Deep inside a tube of 9 mm bore and 237 mm length, a small upright dog locks a sliding joint, and this piece works it from the tube's far end. The dog is 5.9 mm across and stands 13 mm from the tube's tip; its foot will be cut to suit. An M6 knob with 1 mm pitch pushes at the other end. Its stud reaches 4 mm into the tube when locked and is flush with the end when released. Over those 4 mm the dog must fall at least 2.2 mm. Locked, it presses down with up to 420 N. The need is 3,000 a year.

The job is to carry a push over more than 200 mm and turn it into a short lift. A plain round bar with a slanted tip does both, with nothing to assemble.

A fall of 2.2 mm over 4 mm needs at least 29°. I cut the tip at 30°, which gives 4 × tan 30° = 2.3 mm. That slope is too steep to hold by friction, so the knob's thread must hold it: 420 × tan 30° = 242 N at most, which an M6 thread carries easily.

The bar is 8.5 mm, loose enough to slide in the 9 mm bore and well supported along it. From the middle of the ramp to the stud it measures 223 mm. This puts the ramp under the dog when the stud is 4 mm in. Bright mild steel needs only two saw cuts, one of them a mitre, then tumbling and zinc plating.

The part in build123d (millimetres):

```python
"""Wedge. A push rod with a ramp at its tip: x runs from the middle of the ramp to the knob's stud, y up."""

from math import cos, radians, sin
from build123d import *

def polar(point, length, angle):
    """The point that lies length from point, in the direction angle."""
    return (point[0] + length * cos(radians(angle)), point[1] + length * sin(radians(angle)))


ORIGIN = (0, 0)
WEDGE_D = 8.5
WEDGE_L = 223
WEDGE_RAMP = 30


def rod(start, end, d, angle=0.0):
    """A round bar in the xy plane, on a line through the origin."""
    return Solid.make_cylinder(d / 2, end - start, Plane((*polar(ORIGIN, start, angle), 0), x_dir=(*polar(ORIGIN, 1, angle + 90), 0), z_dir=(*polar(ORIGIN, 1, angle), 0)))


with BuildPart() as wedge:
    add(rod(-WEDGE_D, WEDGE_L, WEDGE_D))
    split(bisect_by=Plane(ORIGIN, z_dir=polar(ORIGIN, 1, WEDGE_RAMP - 90)), keep=Keep.TOP)

result = wedge.part
```
